- Servo motor shaft, 3000 rpm at most, 14.3 N m peak. 20,000 a year.
- Datum: mounting face, z = 0, rearward positive.
- Pulley: bore 22 for an h6 shaft, z -55 to -8, key 8 x 7 x 36. The belt pulls 490 N at z -34; 98 N along the axis.
- Later oil seal: for a 30 mm shaft, z -6 to 0, behind it a hole of 30.5.
- Front bearing: bore 30, z 4 to 20, put on from the front, held by a 1.5 mm circlip before it.
- Rotor core: bore 36, z 28.5 to 79.5, pressed on from the rear.
- Rear bearing: bore 20, z 83.5 to 97.5. Behind it a hole of 13 mm.
- Encoder: bore 8 with a flat, 11.5 deep, seated at z 108 and drawn on by a central M3 screw.
- Bearings and encoder must run true to each other.

The order of fitting decides the profile. It is largest at a 39 mm collar between front bearing and rotor, and steps down toward both ends, so everything goes on from its own side.

C45, turned from bar, is strong enough. The worst bending is in the relief behind the pulley seat, 21.4 mm across: 490 x 26 / 961 = 13 MPa. The keyway is 4 mm deep, 7.97 mm wide for a tight key.

The journals are 30.01 and 20.01 mm, for a light press. The seal land in front is 29.9 mm, so the bearing passes it freely. A seal's lip would run on it at up to 4.7 m/s, and soft, turned C45 would wear and leak there, so the land is induction hardened to 55 HRC, then plunge-ground to Ra 0.2 to 0.8, without a spiral. It is hardened before any face is ground, so that grinding takes out the warp. The core's seat is 36.06 mm over a straight knurl, which is not drawn, with a chamfer to start the sheets.

True running comes from grinding the pulley seat, the seal land, both journals and the encoder's stub between one pair of 60 degree centres; the rear one also leads into the encoder's M3 thread. Reliefs 1.6 mm wide and 0.3 deep let the wheel run out at the shoulders. A 0.5 mm flat on the stub clocks the encoder.

The part in CadQuery (millimetres):

```python
"""Shaft."""

import math
import cadquery as cq

LEAD_IN = 0.5
PITCH = {2.5: 0.45, 3: 0.5, 4: 0.7, 5: 0.8}
FRONT_BEARING, REAR_BEARING = (30, 62, 16, 9.5, 9), (20, 47, 14, 7.9, 8)
FRONT_BEARING_Z, REAR_BEARING_Z = 4, 83.5
JOURNAL_FIT = 0.01
COLLAR_Z = FRONT_BEARING_Z + FRONT_BEARING[2]
SPRING_Z = REAR_BEARING_Z + REAR_BEARING[2]
CLIP_GROOVE_D = 28.6
CLIP_GROOVE_W = 1.6
SHEET_T, SHEETS, STACK_Z = 0.5, 90, 31.5
STACK_L = SHEET_T * SHEETS
STACK_END = STACK_Z + STACK_L
CORE_ID = 36
BALANCE_T = 3
SHAFT_D, SHAFT_OUT, SHAFT_USABLE = 21.99, 55, 47
KEY_W, KEY_H, KEY_L, KEYWAY_DEPTH, KEY_SETBACK = 8, 7, 36, 4, 3
SEAL_LAND_D, COLLAR_D, CORE_SEAT_D, REAR_COLLAR_D, NECK_D = 29.9, 39, CORE_ID + 0.06, 26, 12  # seal land: induction hardened to 55 HRC, then plunge-ground to Ra 0.2 to 0.8
STUB_D, STUB_Z, STUB_L, STUB_TAP, STUB_FLAT, STUB_FLAT_L = 8, 108, 10.5, 9, 0.5, 7  # carries the encoder, which its flat clocks
CENTRE_D, CENTRE_PILOT, CENTRE_DEPTH = 5.3, 2.5, 4.5  # centre holes DIN 332: A 2.5 in the tip, D M3 in the stub
KEYWAY_W = KEY_W - 0.03  # P9
KEY_Z = -SHAFT_OUT + KEY_SETBACK + KEY_L / 2


def turned(points):
    """A solid of revolution about Z from a profile of (radius, z)."""
    return cq.Workplane("XZ").polyline(points).close().revolve(360, (0, 0, 0), (0, 1, 0))


def drill_depth(size, depth):
    """How deep the tap drill goes, at its full diameter, for a thread of that depth."""
    return round(depth + 1.6 * PITCH[size], 1)


def drilled(diameter, depth):
    """A blind hole toward -z, with the drill's point."""
    return turned([(0, 0), (diameter / 2, 0), (diameter / 2, -depth), (0, -depth - 0.3 * diameter)])


def tapped(size, depth):
    """A blind tapped hole toward -z, with its tap drill's point."""
    core, floor = (size - PITCH[size]) / 2, -drill_depth(size, depth)
    return turned([(0, 0), (size / 2, 0), (size / 2, -depth), (core, -depth), (core, floor), (0, floor - 0.6 * core)])


FRONT_JOURNAL_R, REAR_JOURNAL_R, STUB_R = (FRONT_BEARING[0] + JOURNAL_FIT) / 2, (REAR_BEARING[0] + JOURNAL_FIT) / 2, STUB_D / 2 - 0.01
SHOULDER_Z, CORE_SEAT_Z, CORE_SEAT_END = SHAFT_USABLE - SHAFT_OUT, STACK_Z - BALANCE_T, STACK_END + BALANCE_T + 1
RELIEF_W, RELIEF_DEPTH = 1.6, 0.3  # the grinding wheel runs out in these


def relief(radius, shoulder, way):
    """A shallow groove before a shoulder; way points away from the shoulder."""
    start = shoulder + way * RELIEF_W
    return [(radius, start), (radius - RELIEF_DEPTH, start), (radius - RELIEF_DEPTH, shoulder)]


SHAFT_FRONT = [(SHAFT_D / 2 - 1, -SHAFT_OUT), (SHAFT_D / 2, -SHAFT_OUT + 1), *relief(SHAFT_D / 2, SHOULDER_Z, -1), (SEAL_LAND_D / 2 - 1, SHOULDER_Z), (SEAL_LAND_D / 2, SHOULDER_Z + 1),
               (SEAL_LAND_D / 2, FRONT_BEARING_Z - CLIP_GROOVE_W), (CLIP_GROOVE_D / 2, FRONT_BEARING_Z - CLIP_GROOVE_W), (CLIP_GROOVE_D / 2, FRONT_BEARING_Z),
               (FRONT_JOURNAL_R, FRONT_BEARING_Z), *relief(FRONT_JOURNAL_R, COLLAR_Z, -1), (COLLAR_D / 2, COLLAR_Z)]
SHAFT_REAR = [(STUB_R - LEAD_IN, STUB_Z + STUB_L), (STUB_R, STUB_Z + STUB_L - LEAD_IN), *relief(STUB_R, STUB_Z, 1), (NECK_D / 2, STUB_Z), (NECK_D / 2, SPRING_Z + 1),
              (REAR_JOURNAL_R - LEAD_IN, SPRING_Z + 1), (REAR_JOURNAL_R, SPRING_Z + 1 - LEAD_IN), *relief(REAR_JOURNAL_R, REAR_BEARING_Z, 1), (REAR_COLLAR_D / 2, REAR_BEARING_Z),
              (REAR_COLLAR_D / 2, CORE_SEAT_END), (CORE_SEAT_D / 2 - LEAD_IN, CORE_SEAT_END), (CORE_SEAT_D / 2, CORE_SEAT_END - 1), (CORE_SEAT_D / 2, CORE_SEAT_Z), (COLLAR_D / 2, CORE_SEAT_Z)]
CENTRE_L = CENTRE_D / 2 / math.tan(math.radians(30))  # to the apex of the 60 degree cone

shaft = turned([(0, -SHAFT_OUT), *SHAFT_FRONT, *SHAFT_REAR[::-1], (0, STUB_Z + STUB_L)])

keyway = (
    cq.Workplane(cq.Plane(origin=(0, SHAFT_D / 2 - KEYWAY_DEPTH, KEY_Z), xDir=(0, 0, 1), normal=(0, 1, 0)))
    .slot2D(KEY_L, KEYWAY_W)
    .extrude(KEY_H)
)
flat = (
    cq.Workplane("XY", origin=(0, STUB_D / 2 - STUB_FLAT, STUB_Z + STUB_L - STUB_FLAT_L))
    .box(STUB_D, STUB_D, STUB_FLAT_L, centered=(True, False, False))
)
shaft = shaft.cut(keyway).cut(flat)

centre = turned([(0, 0), (CENTRE_D / 2, 0), (0, -CENTRE_L)])
for tool in (drilled(CENTRE_PILOT, CENTRE_DEPTH), centre):
    shaft = shaft.cut(tool.rotate((0, 0, 0), (1, 0, 0), 180).translate((0, 0, -SHAFT_OUT)))
for tool in (tapped(3, STUB_TAP), centre):
    shaft = shaft.cut(tool.translate((0, 0, STUB_Z + STUB_L)))

result = shaft
```
